- Guides one long edge of a plug-in network card, so that it meets its socket when pushed in by hand from the front of a server.
- The card is 76 mm wide, 115 mm long and 1.57 mm thick, and weighs about 100 g. Parts on it start 4 mm in from the edge.
- Datum: the card's centre line and the top of the steel floor. The card's mid-plane lies 5 mm above the floor.
- Two 3.2 mm rivets come up through the floor, 45.5 mm from the centre line and 70 mm apart along it.
- 107 mm of length is free between front panel and socket.
- Both edges of the card need guiding: 40,000 pieces a year. Air inside the server up to 50 °C.

The card needs a straight groove that faces sideways. In a straight-opening mould either the groove or the rivet holes would be an undercut. An extrusion has the groove for nothing, so I choose 6063-T6 aluminium, sawn to 98 mm, drilled twice and tumbled to take off the burrs.

The groove is 2.0 mm high for a 1.57 mm card, which leaves 0.43 mm of play. It is 2.3 mm deep. The card's edge enters by 2.0 mm and keeps 0.3 mm at the side, and the lips stay well short of the parts on the card. Lips and upright are 1.4 mm thick.

The foot is 1 mm thick and turns outward, away from the card. The rivets therefore sit 7.5 mm outside the card's edge, and their tails can't touch it. The section is the same from end to end, so a piece turned half round serves the other edge.

The model, in CadQuery:

```python
"""Card guide. x = 0 is the card's centre line; z = 0 lies 2.5 mm below the top of the steel floor."""

import cadquery as cq

T = 1
RIVET_HOLE = 3.3
UNDER = 1.5
FLOOR = UNDER + T
BOARD_Z = UNDER + 5
BOARD_T = 2
NIC_SIZE = (76, 115)
GUIDE_LENGTH = 98
GUIDE_RIVETS = [(45.5, y) for y in (-35, 35)]


def guide_section():
    x, card = NIC_SIZE[0] / 2 + 0.3, BOARD_Z + BOARD_T / 2
    return [(x, FLOOR), (x + 13, FLOOR), (x + 13, FLOOR + T), (x + 1.4, FLOOR + T), (x + 1.4, card + 2.4), (x - 2.3, card + 2.4),
            (x - 2.3, card + 1), (x, card + 1), (x, card - 1), (x - 2.3, card - 1), (x - 2.3, card - 2.4), (x, card - 2.4)]


guide = cq.Workplane("XZ").polyline(guide_section()).close().extrude(GUIDE_LENGTH / 2, both=True)
rivet_holes = cq.Workplane("XY", origin=(0, 0, FLOOR)).pushPoints(GUIDE_RIVETS).circle(RIVET_HOLE / 2).extrude(T)

result = guide.cut(rivet_holes)
```
